Fingers, hair and wet grit must stay out of a small belt drive on the side of a scrub deck. We need a cover for it, one shape for both sides of the machine, 1,200 a year.

Put the origin on the roller's axis at the side plate's face, x toward the motor, z outward. The motor's axis is at x = 103 and shifts 1.5 mm either way to tension the belt. The roller pulley is 61.5 mm across, the motor pulley 23.3 mm, and both end at z = 35. Screw heads on the plate stand 2.2 mm high near the motor. Two hexagon posts with M4 threads end at z = 40, at x 52, y 39 and at x 113, y 33. Between x 61, y 47 and x 88, y 44 the plate's edge cuts in to a corner at x 67, y 36, and on the machine's left side the plate ends 31 mm below the roller's axis.

The belt runs at 1.8 m/s. Expect splashes, detergent and the odd knock, and staff will remove the cover to change belts.

A closed shell with an even wall, needed 1,200 times a year, is a moulding. ABS stands the knocks and the detergent.

It is a shallow cup with 2 mm walls throughout, so it cools evenly. The outline follows the belt: large round corners at the roller pulley, narrowing toward the motor, and a bulge on one side that takes in the two posts. The floor rests on the posts at z = 40, which leaves 5 mm over the pulleys, and two M4 screws hold it.

The rim stops 0.5 mm short of the side plate, and water seeps out there. A gap of 3 mm would clear the 2.2 mm screw heads and stop a finger, but let in hair and wet grit. So only two notches, 12 mm wide, stay 3 mm off the plate, over the screw heads under the rim at x 95, y -24 and x 127, y -8. Single hairs, grit finer than 0.5 mm and a little beside those heads can still get in, so staff should wipe the cover out at each belt change. The walls lean 1° so that the part leaves the mould, and the outer edge of the floor is rounded 2.8 mm. Nothing in it is undercut, so the mould simply opens and shuts.

Where the plate's edge cuts in, a three-cornered hole of about 13 by 22 mm stays open behind the cover, enough for a fingertip. On the machine's left the cover also reaches past the plate's lower edge, to 36 mm below the roller's axis, and a slit about 3 mm wide lets wet grit in there. The side plates' designer is asked to fill both out to the cover's outline: by about 16 by 27 mm where the edge cuts in, and along the lower edge by up to 6 mm on the left and 3 mm on the right. Until the plates have that, the cover doesn't keep fingers out.

The wall passes the roller pulley's outer flange, at z = 27.5, with 2 mm to spare on the side away from the posts and at the end. The cover has 0.25 mm of play on its screws, and with less than 1 mm to spare a knock could push the wall onto the turning pulley.

CAD program (CadQuery, mm):

```python
"""Belt guard."""

import math
import cadquery as cq

CLEAR = {3: 3.4, 4: 4.5, 5: 5.5, 6: 6.6, 8: 9}


def solve(f, a, b):
    """Where f changes its sign between a and b."""
    up = f(a) > 0
    for _ in range(34):
        m = (a + b) / 2
        a, b = (m, b) if (f(m) > 0) == up else (a, m)
    return a


def rounded_view(points, radii):
    """A polygon whose corners have these radii (0 leaves one sharp)."""
    view = cq.Face.makeFromWires(cq.Wire.makePolygon([cq.Vector(*p) for p in points], close=True))
    for point, radius in zip(points, radii):
        if radius:
            corner = min(view.Vertices(), key=lambda v: math.dist((v.X, v.Y), point))
            view = view.fillet2D(radius, [corner])
    return view.outerWire()


BELT_LONG = 330
BELT_PITCH = 3
TEETH = (60, 20)
PITCH_R = [n * BELT_PITCH / 2 / math.pi for n in TEETH]
BELT_SPAN = solve(lambda c: 2 * math.sqrt(c * c - (d := PITCH_R[0] - PITCH_R[1]) ** 2) + math.pi * sum(PITCH_R) + 2 * d * math.asin(d / c) - BELT_LONG, 60, 150)
GUARD_AT = 40
GUARD_T = 2
GUARD_GAP = 0.5  # keeps hair and wet grit out
GUARD_POSTS = [(52, 39), (BELT_SPAN + 10, 33)]  # along the belt from the roller, and across it
GUARD_NOTCHES = [(BELT_SPAN - 8, -22.7), (BELT_SPAN + 18.3, -8)]  # where the rim passes over the motor's screw heads
NOTCH = (12, 3)  # width, height off the plate


def guard_form(inset=0):
    """The belt guard's outside, or with an inset its room."""
    outline = [(-35.3, -40), (BELT_SPAN + 19, -20.3), (BELT_SPAN + 19, 42), (48, 51), (-35.3, 30.8)]  # leaves 2 beside the roller pulley's flange
    view = rounded_view(outline, (34, 16, 8, 20, 31))  # the first corner is the one nearest the floor
    if inset:
        view = view.offset2D(-inset)[0]
    return (
        cq.Workplane("XY")
        .add(view)
        .toPending()
        .extrude(GUARD_AT + GUARD_T - GUARD_GAP - inset, taper=1)
        .faces(">Z")
        .edges()
        .fillet(GUARD_T + 0.8 - inset)
        .translate((0, 0, GUARD_GAP))
    )


posts = cq.Workplane("XY").pushPoints(GUARD_POSTS).circle(CLEAR[4] / 2).extrude(GUARD_AT + 5)
notches = cq.Workplane("XY").pushPoints(GUARD_NOTCHES).box(NOTCH[0], NOTCH[0], 2 * NOTCH[1])

guard = guard_form().cut(guard_form(GUARD_T)).cut(posts).cut(notches)

result = guard
```
